The camera cage of a racing quadcopter is held to the deck at one point, by this foot. It fits between two side plates 1.5 mm thick, with inner faces 25 mm apart, and takes an M3 x 6 screw through each at 5 mm above the deck. One M3 x 10 screw comes up through the 4 mm deck, on the centre line and directly below the line of the side screws. Cage and camera weigh about 30 g and press down with some 1.6 N at full thrust; crashes pull far harder. The camera's underside is 13 mm above the deck when level. Yearly need: 2,000.

Three screws meet in this block from three sides, and in a crash their threads hold the whole cage, so I make it of metal. Aluminium 6061-T6 comes as 8 mm square bar, which needs only facing to 25 mm, drilling and tapping. An 8 mm height leaves 5 mm under the level camera.

The side screws reach 6 - 1.5 = 4.5 mm into the block. Their holes are tapped 6 mm deep and drilled to 8 mm, so they end 3 mm short of the upright thread and no screw can meet another. At 5 mm up, the side threads have 1.5 mm of metal above them.

The deck screw has 6 mm of engagement. Its thread runs right through the 8 mm height, which is simple to tap and lets chips fall out.

The model, in OpenSCAD:

```openscad
// Cage foot.

$fn = 96;

M3 = 3;
M3_DRILL = 2.5;
POST_THREAD = 6;
POST_DRILLED = 8;
CAGE_GAP = 25;
FOOT_SIDE = 8;
FOOT_SCREW_Z = 5;
eps = 0.01;

// Threaded hole going up from z = 0, with the drill's tail beyond the thread
module post_hole() {
    translate([0, 0, -eps]) {
        cylinder(d = M3, h = POST_THREAD + eps);
        cylinder(d = M3_DRILL, h = POST_DRILLED + eps);
    }
}

module foot() {
    difference() {
        translate([-FOOT_SIDE / 2, -CAGE_GAP / 2, 0])
            cube([FOOT_SIDE, CAGE_GAP, FOOT_SIDE]);

        for (way = [1, -1])
            translate([0, way * CAGE_GAP / 2, FOOT_SCREW_Z])
                rotate([way * 90, 0, 0])
                    post_hole();

        translate([0, 0, -eps])
            cylinder(d = M3, h = FOOT_SIDE + 2 * eps);
    }
}

foot();
```
